- White body of a small walking astronaut toy, lowered over its finished core. No joint line may show at the sides. 60,000 a year.
- Datum: x from the middle, y aft of the hip axes, z from the ground. Hem at z 59, neighbour above at z 122.2, arms' flat sides at x ±34.6.
- Core: two 4 mm posts at x ±22, y -11.5, tops z 116.4, for 2 x 8 screws. Shoulder servos' tops z 114. Cell top z 94.7 with a 2 mm foam pad, to be pressed.
- Shoulder shafts: 10.5 mm, along x at y 2, z 108; each carries a 13 g arm, whose lead is plugged in through the empty bore. The core's servo splines, 4.8 mm, reach x ±30.
- Neck: 2 mm screws at x ±8.5, y 0; a plug needs a 10.4 x 4.6 way at y -8.5.
- Chest panel, 52 wide from z 74 up: two 5 mm hooks at x ±7, sill z 74.2. Board sockets behind it must be reachable.
- Backpack (sealed speaker chamber): screws from inside at x ±19.3, z 78.5 and 100.1, into 3.8 mm legs that end at y 26.5; one lead, at x 0, z 103.3.

With no side joint allowed, the shell is one bell, injection moulded in white ABS and drawn off a tall core. The wall is 1.7 mm. One degree of draft takes about 1 mm off each side between hem and top, which leaves 1 mm to the arms at the shoulder.

The chest panel hides an opening of 45 x 37.2 mm. Through it we reach the board's front sockets and drive the backpack's four screws straight, since their heads end 21.2 mm from the middle.

A 1.7 mm wall is a poor bearing, so it thickens inward to 3.4 mm round each 10.65 mm shoulder bore. A slot below the bore passes the servo's spline as the shell comes down. A shallow recess outside gives the arm's top edge room to tip.

Two sockets 0.8 mm deep find the core's posts, and the screws sit in wells under the panel. Ribs inside fork over the shoulder servos, and two more squeeze the cell's pad to 1.4 mm.

The part in build123d (millimetres):

```python
"""Torso shell. A bell that goes over the finished core. Its back is the front wall of the speaker's chamber."""

import functools
import math
from build123d import *

DRAFT = 1.0
RIB_DRAFT = 0.6
CLOSE_RUN = 0.15
BIG_PILOT, BIG_CLEAR, BIG_BOSS, BIG_WELL = 1.6, 2.3, 4.0, 4.4
SHOULDER_Y, SHOULDER_Z = 2, 108
HEM_Z, TORSO_TOP, TORSO_WALL = 59, 120.2, 1.7
TORSO_PROFILE = [(-35.4, 55), (-34.6, 70), (-33.6, 86), (-32.5, 96), (-30.7, 104), (-28.3, 110), (-25.7, 114), (-21.6, 117.5), (-16.5, 119.5), (-9, 120.2),
                 (0, 120.2), (10, 120.2), (18, 120.2), (23, 120.1), (26, 119.2), (27.2, 116.5), (27.4, 110), (27.8, 90), (28.6, 55)]
TORSO_ROWS = [(0, 0, 0, 0, 0), (13, 0.6, 0, 0.3, 4), (21, 1.8, 0, 0.9, 9), (26, 3.1, 0.1, 1.8, 17), (30, 5, 0.6, 3.7, 30), (32.5, 7.2, 1.6, 6.5, 48), (33.9, 9.4, 2.9, 9.8, 68), (34.4, 11.5, 4.2, 13, 84)]
PACK_Z = 89.3
NECK_X = 8.5
NECK_WIRE_Y = -8.5
NECK_SLOT = (10.4, 4.6)
SERVO_WIDE = 12
SERVO_FIT = 0.1
FLOOR_TOP = 60.7
RIB = 1.2
TOWER_X, TOWER_Y, TOWER_TOP, TOWER_SEAT = 22, -11.5, 116.4, 117.8  # the shell's two screws, under the chest panel
HATCH_SIZE, HATCH_Z, CATCH_X, CATCH_Z = (45, 37.2), 94.4, 7, 74.3  # the opening behind the chest panel, and the notches in its sill
RECESS_R, RECESS_X, HUB_D, BEARING_X = 9.8, 32.3, 10.5, 28.9
CELL_SIZE = (52, 10, 34)
CELL_Y = 10.6
CELL_PAD = (36, 4, 2)
SPEAKER_WIRE_R, SPEAKER_WIRE_HOLE = 14, 2  # its terminals; the only hole in its chamber is stopped with glue round the lead
PACK_SCREW, PACK_SEAT_Y, PACK_RIB_Y = (19.3, 10.8), 26.5, 25
CUT = Mode.SUBTRACT
ASIDE = Mode.PRIVATE
UP, DOWN, FORE, AFT = Vector(0, 0, 1), Vector(0, 0, -1), Vector(0, -1, 0), Vector(0, 1, 0)
SIDES = (1, -1)
FAR = 200


def sin(degrees):
    return math.sin(math.radians(degrees))


def cos(degrees):
    return math.cos(math.radians(degrees))


def tan(degrees):
    return math.tan(math.radians(degrees))


def front_plane(y, z=0):
    """Sketch plane square to y: its x is x, its y is z, and it looks forward."""
    return Plane((0, y, z), x_dir=(1, 0, 0), z_dir=FORE)


def block(x=(-FAR, FAR), y=(-FAR, FAR), z=(-FAR, FAR)):
    """The room between two values on each axis."""
    x, y, z = sorted(x), sorted(y), sorted(z)
    return Solid.make_box(x[1] - x[0], y[1] - y[0], z[1] - z[0], Plane((x[0], y[0], z[0])))


def pin(at, way, d, length):
    return Solid.make_cylinder(d / 2, length, Plane(at, z_dir=way))


def boss(tip, way, d, length, draft=RIB_DRAFT):
    """A drafted post or core pin, d across at its tip, which widens along way toward its root."""
    return Solid.make_cone(d / 2, d / 2 + length * tan(draft), length, Plane(tip, z_dir=way))


def lead_in(mouth, way, d, size=0.4):
    """The chamfer at the mouth of a bore that runs along way."""
    return Solid.make_cone(d / 2 + size, d / 2, size, Plane(mouth, z_dir=way))


def rib(x, y, z, axis="z", draft=RIB_DRAFT):
    """A drafted wall or pocket. Along axis its range runs from tip to root; the other two ranges hold at the tip."""
    spans = {"x": x, "y": y, "z": z}
    tip, root = spans.pop(axis)
    (u, (u0, u1)), (v, (v0, v1)) = ((name, sorted(span)) for name, span in spans.items())
    ends = []
    for level, more in ((tip, 0), (root, abs(root - tip) * tan(draft))):
        corners = [{axis: level, u: a, v: b} for a, b in ((u0 - more, v0 - more), (u1 + more, v0 - more), (u1 + more, v1 + more), (u0 - more, v1 + more))]
        ends.append(Wire.make_polygon([(c["x"], c["y"], c["z"]) for c in corners]))
    return Solid.make_loft(ends, ruled=True)


def rounded(plane, size, r, inset=0, at=(0, 0)):
    """A rounded rectangle, drawn in all round by inset."""
    with BuildSketch(mode=ASIDE) as outline:
        with Locations(at):
            RectangleRounded(size[0] - 2 * inset, size[1] - 2 * inset, max(r - inset, 0.3))
    return plane * outline.face()


def faired(rows, count, step):
    """count rows at even steps, on curves through the given rows that never overshoot them."""
    steps = [step(a, b) for a, b in zip(rows, rows[1:])]
    rates = [[(v - u) / h for u, v in zip(a, b)] for a, b, h in zip(rows, rows[1:], steps)]
    slopes = [rates[0], *([2 * p * q / (p + q) if p * q > 0 else 0 for p, q in zip(a, b)] for a, b in zip(rates, rates[1:])), rates[-1]]
    out = []
    for i in range(count):
        s, k = i * sum(steps) / (count - 1), 0
        while k < len(steps) - 1 and s > steps[k]:
            s, k = s - steps[k], k + 1
        t, h = s / steps[k], steps[k]
        out.append([(1 + 2 * t) * (1 - t) ** 2 * a + t * (1 - t) ** 2 * h * p + t * t * (3 - 2 * t) * b + t * t * (t - 1) * h * q
                    for a, b, p, q in zip(rows[k], rows[k + 1], slopes[k], slopes[k + 1])])
    return out


@functools.cache
def torso_skin(inset=0.0):
    profile = [Vector(0, *p) for p in faired(TORSO_PROFILE, 2 * len(TORSO_PROFILE) - 1, lambda a, b: 1)]
    run = [0]
    for a, b in zip(profile, profile[1:]):
        run.append(run[-1] + (b - a).length)
    rows = [(-x, chest, top, back, -lean) for x, chest, top, back, lean in TORSO_ROWS[:0:-1]] + TORSO_ROWS
    low, sections = profile[0].Z, []
    for x, chest, top, back, lean in faired(rows, 27, lambda a, b: math.dist(a[:2], b[:2]) ** 0.8):
        line = [Vector(0, p.Y + chest * min(max((5 - p.Y) / 21, 0), 1) - back * min(max((p.Y - 2) / 21, 0), 1), p.Z - top * (p.Z - low) / (TORSO_TOP - low)) for p in profile]
        points = []
        for k, p in enumerate(line):
            along = (line[min(k + 1, len(line) - 1)] - p).normalized() if k == 0 else (p - line[k - 1]).normalized()
            along = along + (line[k + 1] - p).normalized() if 0 < k < len(line) - 1 else along
            p = p + along.normalized().cross(Vector(1, 0, 0)) * inset * cos(lean)
            points.append(Vector(x * (1 - (p.Z - HEM_Z) * tan(DRAFT) / TORSO_ROWS[-1][0]) - inset * sin(lean), p.Y, p.Z))
        sections.append(Wire([Edge.make_spline(points, parameters=run), Edge.make_line(points[-1], points[0])]))
    return Solid.make_loft(sections)


PACK_SCREWS = [(side * PACK_SCREW[0], PACK_Z + row * PACK_SCREW[1]) for side in SIDES for row in SIDES]
TOWERS = [(side * TOWER_X, TOWER_Y) for side in SIDES]
CELL_TOP = FLOOR_TOP + CELL_SIZE[2]


def hatch():
    opening = Solid.make_loft([rounded(front_plane(y, HATCH_Z), HATCH_SIZE, 3, inset).outer_wire() for y, inset in ((-18, 0.25), (-60, -0.5))], ruled=True)
    return opening + [rib((side * CATCH_X - 2.65, side * CATCH_X + 2.65), (-30, -60), (CATCH_Z - 0.1, 80), "y") for side in SIDES]


def shoulder_bore(side):
    """The shoulder shaft's bearing, and the recess into which the arm's top edge tips."""
    mouth, out = Vector(side * RECESS_X, SHOULDER_Y, SHOULDER_Z), Vector(side, 0, 0)
    return [pin((side * (BEARING_X - 1), SHOULDER_Y, SHOULDER_Z), out, HUB_D + CLOSE_RUN, 30), lead_in(mouth, -out, HUB_D + CLOSE_RUN, 0.3), boss(mouth, out, 2 * RECESS_R, 30, 3)]


def back_holes():
    """For the speaker's lead, and the backpack's screws with the seats of the legs that take them."""
    screws = [pin((x, y, z), AFT, d, 40) for x, z in PACK_SCREWS for y, d in ((23.5, BIG_CLEAR), (PACK_SEAT_Y, BIG_BOSS + 0.2))]
    return [pin((0, 23.5, PACK_Z + SPEAKER_WIRE_R), AFT, SPEAKER_WIRE_HOLE, 40), *screws]


def tower_wells():
    return [boss((x, y, TOWER_SEAT), UP, BIG_WELL, 4) for x, y in TOWERS]


def neck_holes(d, more=0.0, way=UP):
    """For the neck's two screws, and the head's lead with its plug."""
    low = Vector(0, 0, TORSO_TOP + 1) - way * 8
    slot = rounded(Plane(low + AFT * NECK_WIRE_Y, x_dir=(1, 0, 0), z_dir=way), NECK_SLOT, 1.2, -more)
    return [*(pin(low + (side * NECK_X, 0, 0), way, d, 12) for side in SIDES), Solid.extrude(slot, way * 12)]


top, backing, half = TORSO_TOP + 1, RECESS_R + 1.1, SERVO_WIDE / 2
with BuildPart(mode=ASIDE) as room:
    add(torso_skin(TORSO_WALL))
    add([boss((x, y, TOWER_TOP - 0.8), UP, BIG_WELL + 2.4, 6) for x, y in TOWERS], mode=CUT)
    for side in SIDES:
        add(boss((side * NECK_X, 0, SHOULDER_Z + half + 0.5), UP, BIG_BOSS, 6), mode=CUT)
        bearing = [rib((side * x, side * 36), (SHOULDER_Y - reach, SHOULDER_Y + reach), (SHOULDER_Z - reach, top)) for x, reach in ((31.2, backing), (30.4, 6.8), (BEARING_X, 6.8))]
        bearing[2] -= rib((side * 27, side * 37), (SHOULDER_Y - 3, SHOULDER_Y + 3), (SHOULDER_Z, 95))  # passes the servo's spline, and then the plug of the arm's lead
        add(bearing, mode=CUT)
        servo = rib((0, side * 25), (SHOULDER_Y - half, SHOULDER_Y + half), (SHOULDER_Z + half + SERVO_FIT, SHOULDER_Z), draft=5)
        add([rib((side * x - RIB / 2, side * x + RIB / 2), (SHOULDER_Y - half - 1.6, SHOULDER_Y + half + 1.6), (SHOULDER_Z + 2, top)) - servo for x in (14.5, 20)], mode=CUT)  # forks over the shoulder servo
        add([rib((side * 14, side * (14 + RIB)), (CELL_Y + 2.5, 30), (CELL_TOP + 0.7 * CELL_PAD[2], top)),  # presses the cell's pad
             rib((side * (PACK_SCREW[0] - 2.4), side * (PACK_SCREW[0] + 2.4)), (PACK_RIB_Y, 30), (PACK_Z - PACK_SCREW[1] - 2.5, top))], mode=CUT)  # seat of the backpack's screws
with BuildPart() as shell:
    add(torso_skin())
    add([room.part, block(z=(0, HEM_Z))], mode=CUT)
    add([hatch(), *back_holes(), *neck_holes(BIG_PILOT), *tower_wells()], mode=CUT)
    for side in SIDES:
        add(shoulder_bore(side), mode=CUT)
    for x, y in TOWERS:
        add([pin((x, y, TOWER_TOP), UP, BIG_CLEAR, 2), pin((x, y, TOWER_TOP), DOWN, BIG_BOSS + 0.2, 1), lead_in((x, y, TOWER_TOP - 0.8), UP, BIG_BOSS + 0.2)], mode=CUT)

result = shell.part
```
